Beside the battery bay of a small electric aircraft, something must guide the packs as they are lowered in and carry two cable runs past them. The bay lies between two plywood bulkheads whose faces are at x = 30 and x = 200 mm, both solid beside the packs at z = 98 to 101; the packs are 69 mm wide about y = 0, with straps 1.2 mm thick round them, and the body's skin is at y = 66.5 or beyond. One run is a pair of 5.4 mm wires stacked 10.8 mm high, the other is up to 9.4 mm high, and both must stay put in flight vibration; each side of the bay needs one, so 120 a year.

This is a flat shelf, laser-cut from 3 mm plywood: 170 x 29 mm, glued by its ends between the bulkheads.

Its inner edge is at y = 37. That leaves 1.3 mm to the straps, close enough to steer a pack on its way down without rubbing once it is in. The outer edge at y = 66 just clears the skin.

Four slots of 16 x 3 mm take cable ties, two at x = 66 and two at x = 172. A tie for the inner run goes round the shelf's edge and through the first slot. One for the outer run goes through both slots, so each run is tied by itself and one can be changed without freeing the other. The slots are long enough for the two ties to sit side by side.

The shelf has no handed features, so the same piece is turned over for the other side.

The part in CadQuery (millimetres):

```python
"""Cable rail. Guides the packs from the side, and carries two lanes of cables in ties

x and y are the aircraft's; z = 0 here is z = 98 in the aircraft."""

import cadquery as cq

PLY = 3
BULKHEAD_X = {"front": 200, "main": 27, "rear": -153, "boom": -348}
RAIL_Y = (37, 66)
RAIL_TIES = (66, 172)
RAIL_LANES = (42.5, 54)

start, end = BULKHEAD_X["main"] + PLY, BULKHEAD_X["front"]

result = (
    cq.Workplane("XY")
    .moveTo(start, RAIL_Y[0])
    .rect(end - start, RAIL_Y[1] - RAIL_Y[0], centered=False)
    .pushPoints([(x, y + 6.5) for x in RAIL_TIES for y in RAIL_LANES])
    .slot2D(16, 3)
    .extrude(PLY)
)
```
